- Job: protect the loop at the end of a balancer's wire rope, where the tool's snap hook is linked in.
- Rope: 1.5 mm, steel. It must be threaded through or round the part by hand, then led back into a ferrule.
- Datum: the ferrule's end face. There the rope's two legs leave side by side, 1.6 mm between centres. A rubber bumper round the ferrule reaches to 2.5 mm; stay beyond it.
- Snap hook: its link is a strap 1 mm thick and 4.5 mm wide, with an opening 5.2 mm wide. The link is closed, so the part must go onto it before the rope does, and the hook must swing freely afterwards.
- Load: a brief pull of 490 N, shared by the rope's two legs. The rope carries it; the part must keep the strap from kinking or chafing it.
- Surroundings: dry, dusty, −10 to 50 °C, oily gloves.
- Quantity: 20,000 a year.

Bare rope pulled over a 1 mm strap would kink and fray. A bent tube round the rope prevents both: the strap rubs on the tube, and the rope keeps the tube's curve, 9.8 mm across or 6.5 rope diameters. At 490 N each leg of the rope, splayed by 29°, pulls with 245 / cos 29° = 280 N and presses on the bend with 280 / 4.9 = 57 N per mm.

The tube is brass C260, which is ductile enough for a bend radius of only twice the tube's diameter. It is 2.4 mm outside with a 0.35 mm wall. That leaves a 1.7 mm bore, through which the 1.5 mm rope slips by hand, and passes easily through the link's 5.2 mm opening. It is nickel-plated.

The bow turns through 238°, so its two straight legs close in towards the ferrule. Their tips stay 1.9 mm apart: the 1 mm strap slides in between them, and the rope then closes the gap. They end just clear of the bumper. Inside the bow, 7.4 mm is free for the strap to swing.

The model, in build123d:

```python
"""End eye. A tube thimble: the rope inside it carries the load.

The origin is the centre of the bow, 9.8 mm beyond the ferrule's end face. The first leg runs along +x,
so the line from the ferrule to the bow is turned by 29° from +x towards +y.
"""

from math import cos, radians, sin
from build123d import *

EYE_D, EYE_WALL, EYE_R, EYE_BEND, EYE_SPLAY, EYE_SHORT = 2.4, 0.35, 4.9, 3.6, 29, 1.5
LEG_Y = 0.8
EYE_SIDE = ((EYE_R + EYE_BEND) * cos(radians(EYE_SPLAY)) - EYE_BEND - LEG_Y) / sin(radians(EYE_SPLAY))
EYE_BOW = (180 + 2 * EYE_SPLAY, EYE_R)
EYE_MOVES = [EYE_SIDE - EYE_SHORT, EYE_BOW, EYE_SIDE - EYE_SHORT]
EYE_START = (EYE_SHORT - EYE_SIDE, -EYE_R, 0)


def bent(start, moves):
    """The centre line of a bent piece that sets off along +x."""
    with BuildLine() as line:
        at, way = Vector(start), Vector(1, 0)
        for move in moves:
            edge = JernArc(at, way, move[1], move[0]) if isinstance(move, tuple) else Line(at, at + way * move)
            at, way = edge @ 1, edge % 1
    return line.wire()


with BuildPart() as eye:
    with BuildSketch(Plane(EYE_START, z_dir=(1, 0, 0))):
        Circle(EYE_D / 2)
        Circle(EYE_D / 2 - EYE_WALL, mode=Mode.SUBTRACT)
    sweep(path=bent(EYE_START, EYE_MOVES))

result = eye.part
```
